A cover for the right side and top of a demolition robot's turret. Fitters take it off for repairs. Datum: turning axis and floor; x forward, y outward to the right, z up.

- Side frame behind it: face at y = 537, solid web from z = 774 to 895 between x = -498 and 485, M8 threads at (x, z) = (-520, 1266), (-520, 968), (-520, 660), (-380, 660), (-70, 660), (265, 660), (505, 660), (505, 926), (505, 1193). One more on top at x = -525, y = 325, z = 1407.
- The tail cover meets it at x = -550, with a corner radius of 100 mm.
- A flat nose plate slopes from x = 240, z = 1410 to x = 532, z = 1287, and is welded to it.
- The arm needs the space inside y = 175.
- Nine hand levers at x = -146 to 206, y = 502, z = 1303 to 1341 must be reachable with the cover on.
- Stay within y = 565. Rubble, dust, spray.
- 100 a year.

I make side, shoulder and top from one 3 mm S235 sheet, so no seam runs along the shoulder where rubble strikes. The shoulder is rolled to a 100 mm outside radius, to run on into the tail cover. The skin lies on the frame, which puts its outside at y = 540 mm. It runs from x = -550 to 528 mm and from z = 640 up to 1410 mm, and ends at y = 175 mm beside the arm.

At the front the top is cut along the slope of the nose plate, so that flat plate closes the corner without a double bend.

A window of 485 x 104 mm, with 30 mm corner radii, lies in front of the levers. It ends at x = 255 mm, 34 mm beyond the rim of the front lever's 30 mm knob, which leaves a gloved finger room ahead of it. An edge at x = 220 mm, only 14 mm ahead of that lever, would hide the knob's rim, and a gloved hand would get at it from one side only. A slot of 650 x 100 mm sits lower in the side, where the frame's web closes it from behind. Ten holes of 9 mm take the M8 screws and leave 0.5 mm each way for the frame's weld distortion. All cut-outs are lasered in the flat. The window reaches 58 mm up into the shoulder, so in the flat it is 107 mm high, and its waste piece stays in on small tabs until the shoulder is rolled; without it the sheet would kink there.

CAD program (FreeCAD, mm):

```python
"""Right hood. The origin is on the turning axis at the floor; y points to the left here, so the hood lies at negative y."""

import math
import FreeCAD as App
import Part
from FreeCAD import Vector

HALF, SKIN, ROOF_Z, SHOULDER_R = 540, 3, 1410, 100
CHANNEL = 175  # half the gap that the arm stands in
HOOD_X, HOOD_Z = (-550, 528), 640
NOSE = ((240, ROOF_Z), (532, 1287))  # crease and lip of the hood's sloped front
WINDOW, SLOT = (12.5, 1316, 485, 104), (-10, 828, 650, 100)  # x, z, length, height
HOOD_SCREWS = [(-520, 1266), (-520, 968), (-520, 660), (-380, 660), (-70, 660), (265, 660), (505, 660), (505, 926), (505, 1193)]
HOOD_TOP_SCREWS = [(-525, y) for y in (-325, 325)]
CLEAR = {4: 4.5, 6: 6.6, 8: 9, 10: 11, 12: 13.5, 16: 17.5}
BEND_Y, BEND_Z = HALF - SHOULDER_R, ROOF_Z - SHOULDER_R  # axis of the shoulder


def on_line(a, b, x):
    return x, a[1] + (b[1] - a[1]) * (x - a[0]) / (b[0] - a[0])


def nose_x(z):
    (x1, z1), (x2, z2) = NOSE
    return x1 + (x2 - x1) * (z - z1) / (z2 - z1)


def oblong(x, z, length, height, r):
    """Cutter with rounded corners through the side."""
    box = Part.makeBox(length, SHOULDER_R, height, Vector(x - length / 2, HALF - SHOULDER_R / 2, z - height / 2))
    return box.makeFillet(r, [e for e in box.Edges if e.BoundBox.XLength < 0.1 and e.BoundBox.ZLength < 0.1])


def around(x, r, degrees):
    """Point at a radius and an angle about the shoulder's axis; 0 is the side and 90 the top."""
    a = math.radians(degrees)
    return Vector(x, BEND_Y + r * math.cos(a), BEND_Z + r * math.sin(a))


def angle_at(z):
    """Angle at which the shoulder's outer face reaches a height."""
    return math.degrees(math.asin((z - BEND_Z) / SHOULDER_R))


def wedge(x1, x2, degrees):
    """Cutter for the shoulder from below the side's edge up to an angle."""
    points = [around(x1, 0, 0), around(x1, 2 * SHOULDER_R, -5), around(x1, 2 * SHOULDER_R, degrees)]
    return Part.Face(Part.makePolygon(points + points[:1])).extrude(Vector(x2 - x1, 0, 0))


def curved_cutter(points, direction):
    """Cutter whose first face follows points (x, angle) on the shoulder and stands square to the sheet."""
    edges = []
    for r in (0.75 * SHOULDER_R, 1.3 * SHOULDER_R):
        curve = Part.BSplineCurve()
        curve.interpolate(Points=[around(x, r, a) for x, a in points], Parameters=[float(k) for k in range(len(points))])
        edges.append(curve.toShape())
    return Part.makeRuledSurface(edges[0], edges[1]).extrude(direction)


def make_side():
    outline = [(HOOD_X[0], HOOD_Z), (HOOD_X[1], HOOD_Z), on_line(*NOSE, HOOD_X[1]), (nose_x(BEND_Z), BEND_Z), (HOOD_X[0], BEND_Z)]
    points = [Vector(x, HALF, z) for x, z in outline]
    side = Part.Face(Part.makePolygon(points + points[:1])).extrude(Vector(0, -SKIN, 0))
    side = side.makeFillet(8, [e for e in side.Edges if e.BoundBox.ZMax < HOOD_Z + 0.1 and e.BoundBox.XLength < 0.1])
    return side.cut(oblong(*WINDOW, 30)).cut(oblong(*SLOT, 18))


def make_shoulder():
    x, inner = HOOD_X[0], SHOULDER_R - SKIN
    profile = Part.Wire([
        Part.Arc(around(x, SHOULDER_R, 0), around(x, SHOULDER_R, 45), around(x, SHOULDER_R, 90)).toShape(),
        Part.LineSegment(around(x, SHOULDER_R, 90), around(x, inner, 90)).toShape(),
        Part.Arc(around(x, inner, 90), around(x, inner, 45), around(x, inner, 0)).toShape(),
        Part.LineSegment(around(x, inner, 0), around(x, SHOULDER_R, 0)).toShape(),
    ])
    shoulder = Part.Face(profile).extrude(Vector(500 - x, 0, 0))

    # sloped front
    slope = []
    for k in range(-2, 39):
        a = 2.5 * k
        slope.append((nose_x(BEND_Z + SHOULDER_R * math.sin(math.radians(a))), a))
    shoulder = shoulder.cut(curved_cutter(slope, Vector(400, 0, 0)))

    # upper part of the window
    wx, wz, length, height = WINDOW
    r = 30
    top = wz + height / 2
    shoulder = shoulder.cut(wedge(wx - length / 2, wx + length / 2, angle_at(top - r)))
    shoulder = shoulder.cut(wedge(wx - length / 2 + r, wx + length / 2 - r, angle_at(top)))
    for s in (-1, 1):
        corner = []
        for k in range(31):
            a = math.radians(3 * k)
            corner.append((wx + s * (length / 2 - r + r * math.cos(a)), angle_at(top - r + r * math.sin(a))))
        shoulder = shoulder.cut(curved_cutter(corner, Vector(-s * r, r / 2, -r)))
    return shoulder


def hood():
    """The left hood: side, shoulder and top in one."""
    top = Part.makeBox(NOSE[0][0] - HOOD_X[0], BEND_Y - CHANNEL, SKIN, Vector(HOOD_X[0], CHANNEL, ROOF_Z - SKIN))
    sheet = make_side().multiFuse([make_shoulder(), top]).removeSplitter()
    for x, z in HOOD_SCREWS:
        sheet = sheet.cut(Part.makeCylinder(CLEAR[8] / 2, 20, Vector(x, HALF - 10, z), Vector(0, 1, 0)))
    for x, y in HOOD_TOP_SCREWS:
        sheet = sheet.cut(Part.makeCylinder(CLEAR[8] / 2, 20, Vector(x, y, ROOF_Z - 10)))
    return sheet


result = hood().mirror(Vector(0, 0, 0), Vector(0, 1, 0))
Part.show(result)
```
